A 60 mm servo motor drives the forearm's roll reducer by a toothed belt. Your part carries the motor and sets the belt's tension.

Measure outward from the reducer's axis. The motor's axis lies parallel, 59.5 mm out, and must be adjustable from 58 to 61.5. The housing's flat pad is 66 mm out. It has a window reaching 33 mm to each side of the motor's axis, through which motor and belt pass, and two M5 threads 41 mm to each side, 17 mm ahead of the motor's flange face. A hood closes everything at 96 mm.

The motor has a 50 mm pilot and four M5 screws on 70 mm. The 9 mm belt runs centred 22 mm ahead of the flange face, on a pulley of 30.6 mm pitch diameter. Peak torque is 1.92 N m, reversing. 200 a year; tension is set by hand, from outside the pad.

Peak belt pull is 1.92 / 0.0153 = 126 N, so strength is easy. The difficulty is to push the motor outward and then hold it square. I mill one block of 6061-T6: a 14 mm web for the motor, and two ears that reach past the belt and stand over the pad.

Each ear has two M6 threads for jack screws that push on the pad, and between them a 5.5 mm hole for the M5 that pulls. The ears are 14 mm thick, and 1.5 mm clear of the pad at the nominal setting. That gap goes from 0 to 3.5 mm over the range asked for. Jacks 22 mm apart on each ear keep the plate from tipping along the shaft.

Between the ears a channel 68 mm wide and 20 mm deep lets the belt through. The web's inner part is 62 mm wide, 2 mm clear of the window on each side. The radius where each ear's underside meets the web is only 1.5 mm, and ends 0.5 mm short of the window's edge. One of 4 mm would run 2 mm past that edge, and touch it with 0.54 mm still under the ears: the motor's axis would come in only to 58.5, not to 58. The channel leaves these two corners just 14 mm long, so a 3 mm cutter reaches them.

The model, in build123d:

```python
"""J4 motor plate. The origin is on the motor's axis, at its flange face: x points outward from the reducer, z along the shaft."""

import math
from collections import namedtuple
from types import SimpleNamespace as Sizes
from build123d import *

LEAD_IN = 0.5  # chamfer at seats and spigots
PITCH = {3: 0.5, 4: 0.7, 5: 0.8, 6: 1, 8: 1.25, 10: 1.5, 12: 1.75, 16: 2}
CORE_HOLE = {3: 2.5, 4: 3.3, 5: 4.2, 6: 5, 8: 6.8, 10: 8.5, 12: 10.2, 16: 14}
CLEAR = {3: 3.4, 4: 4.5, 5: 5.5, 6: 6.6, 8: 9, 10: 11}
Servo = namedtuple("Servo", "watts torque rpm side corner flange pilot pilot_h circle screw shaft shaft_l key body brake encoder encoder_d plug grams")
SERVO_60 = Servo(200, 0.64, 5000, 60, 80, 7, 50, 3, 70, 5, 14, 30, 0, 58, 30, 22, 54, 0, 1300)
BELT = Sizes(pitch=3, line=0.38, groove=2, deep=1.2, back=1.2)
J4_BELT = Sizes(length=240, width=9, small=32, large=48)


def pitch_d(teeth):
    return teeth * BELT.pitch / math.pi


def centres(belt):
    """Distance between the pulleys of a belt."""
    small, large = pitch_d(belt.small), pitch_d(belt.large)
    free = belt.length - math.pi * (small + large) / 2
    return round((free + math.sqrt(free**2 - 2 * (large - small) ** 2)) / 4, 1)


def ring(circle, count, start=0.0, about=(0, 0)):
    """Points evenly spaced on a circle."""
    turns = [math.radians(start + 360 * k / count) for k in range(count)]
    return [(about[0] + circle / 2 * math.cos(t), about[1] + circle / 2 * math.sin(t)) for t in turns]


def grid(xs, ys):
    return [(x, y) for x in xs for y in ys]


def frame(x0, x1, y0, y1, r=0):
    """A rectangle as corners (x, y, radius)."""
    return [(x0, y0, r), (x1, y0, r), (x1, y1, r), (x0, y1, r)]


def side(way, at, about=(0, 0)):
    """The face that looks along way ("+X" to "-Z") at that coordinate; about is its origin in the other two.
    Its own x is the piece's x (on an X face: y), and its y follows from its normal."""
    k = "XYZ".index(way[1])
    origin, normal = list(about), [0, 0, 0]
    origin[k:k] = [at]
    normal[k] = int(way[0] + "1")
    return Plane(origin, (0, 1, 0) if k == 0 else (1, 0, 0), normal)


def outline(corners):
    """A face from corners (x, y) or (x, y, radius)."""
    face = Face(Wire.make_polygon([c[:2] for c in corners]))
    for x, y, r in (c for c in corners if len(c) > 2 and c[2]):
        face = face.fillet_2d(r, [min(face.vertices(), key=lambda v: math.hypot(v.X - x, v.Y - y))])
    return face if face.normal_at().Z > 0 else -face


def prism(corners, plane, height, taper=0):
    face = plane * outline(corners)
    return Solid.extrude_taper(face, plane.z_dir * height, taper) if taper else Solid.extrude(face, plane.z_dir * height)


def spun(profile, plane=Plane.XY):
    """A solid of revolution about the plane's normal, from corners (r, z) or (r, z, radius)."""
    return plane.location * Solid.revolve(Plane.XZ * outline(profile), 360, Axis.Z)


Cut = namedtuple("Cut", "kind name plane at d depth stock core island edge pitch", defaults=(0, 0, 0, 0, 0))


def drilled(name, plane, at, d, depth, stock=0):
    return Cut("drill", name, plane, at, d, depth, stock)


def tapped(name, plane, at, m, depth, pitch=0):
    return Cut("tap", name, plane, at, m, depth, core=m - pitch if pitch else CORE_HOLE[m], pitch=pitch or PITCH[m])


def bored(name, plane, d, depth, core=0, stock=0, edge=LEAD_IN, at=((0, 0),)):
    """A round seat; core is the diameter that is open already."""
    return Cut("bore", name, plane, at, d, depth, stock, core, 0, edge)


def pocket(name, plane, corners, depth, stock=0, tool=0):
    return Cut("pocket", name, plane, corners, tool, depth, stock)


def hole_depth(cut):
    """Depth of the drill's full diameter."""
    return cut.depth + {"tap": 2 * cut.pitch, "ream": 1.5}.get(cut.kind, 0)


def cutters(cut):
    if cut.kind == "pocket":
        return [prism(cut.at, cut.plane.offset(-cut.depth), cut.depth + cut.stock)]
    r, inner = cut.d / 2, cut.island / 2
    mouth = [(r + cut.edge, 0), (r, -cut.edge)] if cut.edge else [(r, cut.stock)]
    if cut.kind in ("bore", "sink", "back"):
        profile = [(inner, mouth[0][1]), *mouth, (r, -cut.depth), (inner, -cut.depth)]
    else:
        small, deep = {"tap": cut.core / 2, "ream": r - 0.1, "drill": r}[cut.kind], hole_depth(cut)
        wall = [(r, -cut.depth)] + [(small, -cut.depth), (small, -deep)] * (small < r)
        profile = [(0, mouth[0][1]), *mouth, *wall, (0, -deep - 0.6 * small)]
    tool = spun(profile)
    return [cut.plane.location * Pos(x, y) * tool for x, y in cut.at]


def machine(*cuts):
    """Takes machined features off the part that is being built."""
    for cut in cuts:
        remove(*cutters(cut))


def remove(*solids):
    add(list(solids), mode=Mode.SUBTRACT, clean=False)


ELBOW = Sizes(wall=6, nose=310, gap=1.5, pad=66, room=(84, 274), motor_well=134,
              right_pad=[(110, -18, 6), (126, -36, 6), (295, -27, 10), (295, 72, 10), (122, 72, 10), (110, 40, 20)], right_window=frame(134, 274, -10, 54, 12),
              right_screws=[(138, 62), (216, 62), (284, 62), (138, -25), (216, -22), (284, -18), (121, -9)], lid=4,
              left_pad=frame(82, 300, -33, 83, 14), left_window=frame(102, 274, -9, 59, 8), left_screws=grid((96.5, 285.5), (-18.5, 68.5)), hood=33, hood_wall=3,
              feet=(88, 238), foot_z=86, foot_d=56, foot_holes=16, feeder_hole=163, breather=(192, -52), plug=(138, -62), inlet=(260, 20), spout=(26, 38, 31.5, 18), grip=6, clip=11)
J4_MOTOR = Sizes(x=240, y=centres(J4_BELT), plate=14, ear=41, ear_l=34, ear_t=14, half=48, channel=34, tongue=31, head=33, lift=1.5, jack=11)


def slab(corners, thickness):
    """Begins a part as a flat piece of that outline, standing on z = 0."""
    extrude(outline(corners), thickness, dir=(0, 0, 1))


J4_PLATE_FOOT = ELBOW.pad + J4_MOTOR.lift - J4_MOTOR.y
J4_EAR_TOP = J4_PLATE_FOOT + J4_MOTOR.ear_t
# The small radii under the ears end short of the window's edge, so that the ears can come down to the pad
J4_PLATE = [(-J4_MOTOR.tongue, -J4_MOTOR.tongue, 4), (J4_PLATE_FOOT, -J4_MOTOR.tongue, 1.5), (J4_PLATE_FOOT, -J4_MOTOR.half), (J4_EAR_TOP, -J4_MOTOR.half, 1),
            (J4_EAR_TOP, -J4_MOTOR.tongue, 4), (J4_MOTOR.head, -J4_MOTOR.tongue, 3)]
J4_PLATE += [(c[0], -c[1], *c[2:]) for c in J4_PLATE[::-1]]
J4_EARS = side("+X", J4_EAR_TOP, (0, J4_MOTOR.ear_l / 2))
J4_LOCKS, J4_JACKS = (grid((-J4_MOTOR.ear, J4_MOTOR.ear), along) for along in ((0,), (-J4_MOTOR.jack, J4_MOTOR.jack)))
J4_WEB = side("+Z", J4_MOTOR.plate)
J4_PLATE_CUTS = [pocket("belt channel", side("+Z", J4_MOTOR.ear_l), frame(-45, 45, -J4_MOTOR.channel, J4_MOTOR.channel, 8), J4_MOTOR.ear_l - J4_MOTOR.plate),
                 bored("motor pilot", J4_WEB, SERVO_60.pilot, J4_MOTOR.plate + 1), tapped("motor threads", J4_WEB, ring(SERVO_60.circle, 4, 45), 5, J4_MOTOR.plate + 2),
                 drilled("lock screw holes", J4_EARS, J4_LOCKS, CLEAR[5], J4_MOTOR.ear_t + 1), tapped("jack threads", J4_EARS, J4_JACKS, 6, J4_MOTOR.ear_t + 2)]

with BuildPart() as part:
    slab(J4_PLATE, J4_MOTOR.ear_l)
    machine(*J4_PLATE_CUTS)

result = part.part
```
